A picking arm's turntable carries this link, which holds the shoulder joint. Axes start at the turntable's axis and top face: x outward, y up, z across (right-handed), in mm.

- Foot: M6 screws from below at x ±60, z 0 and 22; 5 mm dowels at x ±44, z 0.
- Shoulder axis: along z at x 155, y 135.
- The reducer's output face is at z 23: register 72 across and 2 high, six M5 on a 56 circle, one 5 mm dowel 28 above the axis.
- The reducer's fixed flange, 110 across with its screw heads, turns with the upper arm and reaches z 20.
- The upper arm swings from −25 to 110 degrees from upright; near the shoulder it reaches z −12.
- A 5 mm cable runs from the turntable's centre to the shoulder axis, under a removable cover.
- Loads: 110 N m peak at the shoulder, 89 N weight.
- Rain; 20 a year.

Foot and shoulder face must be square to each other, and every hollow is open to one side. So I mill the link from 57 mm 6061-T6 plate, which needs no pattern at 20 a year.

The head is 122 mm across and bored 112 mm, so the 110 mm flange turns with 1 mm all round. A 7 mm web behind the bore takes the six M5 screws. On the upper arm's side a relief 150 mm across and 10 mm deep clears the link by 2 mm.

The back has a shallow pocket for the cable and, beside the reducer, a deep one that leaves a 14 mm floor, or 4 mm behind the relief. Outer walls are 8 mm, but 5 mm round the bore. The foot keeps a 16 mm sill for the M6 threads. At peak torque they see (110 + 89 × 0.155) / 0.12 = 1,030 N a pair. One dowel sits in a hole, the other in a slot, so their pitch is not critical.

The model, in build123d:

```python
"""Right turret. x and y are the brief's; z starts at the face toward the upper arm, so that the turntable's axis lies at z 20."""

import math
from types import SimpleNamespace
from build123d import *

CLEAR = {3: 3.4, 4: 4.5, 5: 5.5, 6: 6.6, 8: 9, 10: 11}  # clearance holes
SLIP = 0.04
TIGHT = 0.02
PIN_ROOM = 2  # of a blind hole beyond its dowel pin. A pin is pressed into a hole TIGHT under its size and slides into one TIGHT over it; both are reamed
DOWEL_TRAVEL = 1  # each way, in the slot that takes the second dowel pin of a pair
LARGE = SimpleNamespace(name="Large", flange=110, flange_t=8, body=88, rear=-16, top=12, out=72, face=16, out_pcd=56, out_m=5, pcd=99, m=5, input=36, cup=46,
                        can=75, pilot=None, can_flange=87, can_pcd=81, can_screws=4, motor=70, stack=10, winding=5, air=51, rotor_bore=40, brake=58, brake_t=11, brake_seat=28,
                        brake_pcd=49, bearing=(25, 37, 7), bore=20, tube=(18, 15), ring=38, lead=31.5, wire=1.8, flats=26, pin=5, case_pin=5, case_pin_at=15)
SMALL = SimpleNamespace(name="Small", flange=70, flange_t=22, body=70, rear=0, top=22, out=50, face=26, out_pcd=36, out_m=4, pcd=63, m=3, input=24, cup=32,
                        can=55, pilot=57, can_flange=70, can_pcd=63, can_screws=6, motor=50, stack=14, winding=4, air=35, rotor_bore=26, brake=40, brake_t=10, brake_seat=20,
                        brake_pcd=34, bearing=(17, 26, 5), bore=13.5, tube=(12, 9.5), ring=26, lead=21.7, wire=1.5, flats=18, pin=4, case_pin=3, case_pin_at=30)
STEERING = SimpleNamespace(**{**vars(LARGE), **dict(name="Steering", flange=112, body=96, rear=-19, top=20, out=78, face=24, out_pcd=60, pcd=104, m=4, stack=18, case_pin=4)})
for size in (LARGE, SMALL, STEERING):
    size.kit = SMALL if size is SMALL else LARGE  # whose brake, bearing, encoders and board it takes
    size.stack_z = size.rear - 10 - size.stack  # the stator's shoulder
    size.wall_z = size.stack_z - size.winding - 1.5 - size.brake_t  # inside of the can's end wall
    size.back_z = size.wall_z - size.bearing[2] - 1
    size.board_z = size.back_z - 5
    size.end_z = size.board_z - 6
ARM_X = 460
SHOULDER, TURRET_X, TURRET_T, TURRET_HEAD, TURRET_WALL, TURRET_EDGE = (155, 135), 440, 57, 122, 8, 4
TURRET_RELIEF, TURRET_FLOOR, TURRET_SILL, TURRET_BOLTS = (150, 10), 14, 16, [(u, z) for u in (-60, 60) for z in (20, 42)]
TURRET_BACK, TURRET_FRONT = [(-76, 0), (-76, 46, 6), (-14, 46, 60), (60, 108, 150)], [(116, 52, 80), (80, 10, 12), (80, 0)]
TURRET_COVER_BOLTS = [(-72, 24), (-40, 8), (45, 8), (26, 74), (155, 192), (212, 135)]
SHOULDER_SEAT_X = 467
ON = (Align.CENTER, Align.CENTER, Align.MIN)
CUT = Mode.SUBTRACT


def polar(radius, angle, centre=(0, 0)):
    return centre[0] + radius * math.cos(math.radians(angle)), centre[1] + radius * math.sin(math.radians(angle))


def touching(point, centre, radius, side):
    """Where a line from the point touches the circle; side 1 is anticlockwise from the point, seen from the centre."""
    away = math.atan2(point[1] - centre[1], point[0] - centre[0])
    return polar(radius, math.degrees(away + side * math.acos(radius / math.dist(point[:2], centre))), centre)


def outline(corners, plane=Plane.XY):
    """A sketch through the corners, rounded where they have a radius."""
    area = sum(a[0] * b[1] - a[1] * b[0] for a, b in zip(corners, [*corners[1:], corners[0]]))
    with BuildSketch(plane, mode=Mode.PRIVATE) as sketch:
        Polygon(*[c[:2] for c in (corners if area > 0 else corners[::-1])], align=None)
        for c in corners:
            if len(c) > 2:
                fillet(sketch.vertices().sort_by_distance((c[0], c[1], 0))[0], c[2])
    return sketch.sketch


def disc(d, z0, z1, at=((0, 0),), mode=Mode.ADD, plane=Plane.XY):
    with Locations(*[plane.location * Pos(x, y, min(z0, z1)) for x, y in at]):
        Cylinder(d / 2, abs(z1 - z0), align=ON, mode=mode)


def drill(d, z0, z1, at=((0, 0),), plane=Plane.XY):
    disc(d, z0, z1, at, CUT, plane)


def drill_blind(d, mouth, floor, at, plane=Plane.XY):
    """A hole that ends in the point of a 118 degree drill."""
    drill(d, mouth, floor, at, plane)
    with Locations(*[plane.location * Pos(x, y, floor) * Rot(180 * (floor < mouth), 0, 0) for x, y in at]):
        Cone(d / 2, 0, 0.3 * d, align=ON, mode=CUT)


def rim(part, end=-1):
    """The outer edges of a part's top (or bottom) face."""
    return part.faces().filter_by(Plane.XY).group_by(Axis.Z)[end].sort_by(SortBy.AREA)[-1].outer_wire().edges()


def dowel_slots(d, places, first):
    """For second dowel pins: each slot is as wide as a sliding hole and points to the first pin, so that their pitch is free."""
    with BuildSketch() as slots:
        for x, y in places:
            with Locations((x, y)):
                SlotCenterToCenter(2 * DOWEL_TRAVEL, d + TIGHT, rotation=math.degrees(math.atan2(y - first[1], x - first[0])))
    return slots.sketch


def handed(part, hand):
    """A piece of the right arm, or its mirror image for the left."""
    if hand > 0:
        return part
    with BuildPart() as left:
        add(mirror(part, Plane.XY, mode=Mode.PRIVATE))
    return left.part


ALONG_Y = Plane.ZX
TURRET_PINS, TURRET_PIN_DEPTH = [(-44, 20), (44, 20)], 5 + PIN_ROOM  # in the turret's foot


def turret_outline():
    r = TURRET_HEAD / 2
    with BuildSketch() as side:
        add(outline([*TURRET_BACK, touching(TURRET_BACK[-1], SHOULDER, r, -1), SHOULDER, touching(TURRET_FRONT[0], SHOULDER, r, 1), *TURRET_FRONT]))
        with Locations(SHOULDER):
            Circle(r)
    return side.sketch


def hollow_of(side, wall, corner, without=()):
    """The pocket inside an outline, with corners that a cutter can make."""
    with BuildSketch() as pocket:
        add(side)
        offset(amount=-wall)
        for shape in without:
            add(shape, mode=CUT)
        offset(amount=-corner)
        offset(amount=corner)
    return pocket.sketch


SHOULDER_FACE = SHOULDER_SEAT_X + LARGE.face - TURRET_X
WEB = 7
TURRET_BORE = 22
TURRET_CABLE_HOLE = 11


def turret_pockets():
    """The shallow pocket over the whole back, and the deep one beside the reducer."""
    side, sill = turret_outline(), outline([(-200, -1), (200, -1), (200, TURRET_SILL), (-200, TURRET_SILL)])
    head = Pos(SHOULDER) * Sketch([Face(Wire.make_circle(TURRET_HEAD / 2 + 1))])
    return hollow_of(side, TURRET_WALL, 7, [sill]), hollow_of(side, TURRET_WALL, 7, [sill, head])


def turret_slot():
    first, second = ((z, u) for u, z in TURRET_PINS)
    return ALONG_Y * dowel_slots(5, [second], first)


hand = 1

with BuildPart() as turret:
    extrude(turret_outline(), TURRET_T, dir=(0, 0, 1))
    chamfer(rim(turret, 0), TURRET_EDGE)
    drill(TURRET_RELIEF[0], 0, TURRET_RELIEF[1], [SHOULDER])
    drill(LARGE.flange + 2, 0, SHOULDER_FACE - 2, [SHOULDER])
    drill(LARGE.out + SLIP, 0, SHOULDER_FACE, [SHOULDER])
    drill(TURRET_BORE, 0, TURRET_T, [SHOULDER])
    drill(CLEAR[5], 0, TURRET_T, [polar(LARGE.out_pcd / 2, a, SHOULDER) for a in range(0, 360, 60)])
    for pocket, floor in zip(turret_pockets(), (SHOULDER_FACE + WEB, TURRET_FLOOR)):
        extrude(Pos(0, 0, floor) * pocket, TURRET_T, dir=(0, 0, 1), mode=CUT)
    drill(3, TURRET_T - 10, TURRET_T, TURRET_COVER_BOLTS)
    drill(6, 0, TURRET_SILL + 1, [(z, u) for u, z in TURRET_BOLTS], ALONG_Y)
    drill_blind(5 + TIGHT, 0, TURRET_PIN_DEPTH, [(z, u) for u, z in TURRET_PINS[:1]], ALONG_Y)
    extrude(turret_slot(), TURRET_PIN_DEPTH, dir=(0, 1, 0), mode=CUT)
    drill(LARGE.pin + TIGHT, 0, SHOULDER_FACE + WEB, [polar(LARGE.out_pcd / 2, 90, SHOULDER)])
    drill(TURRET_CABLE_HOLE, 0, TURRET_SILL + 1, [(ARM_X - TURRET_X, 0)], ALONG_Y)

result = handed(turret.part, hand)
```
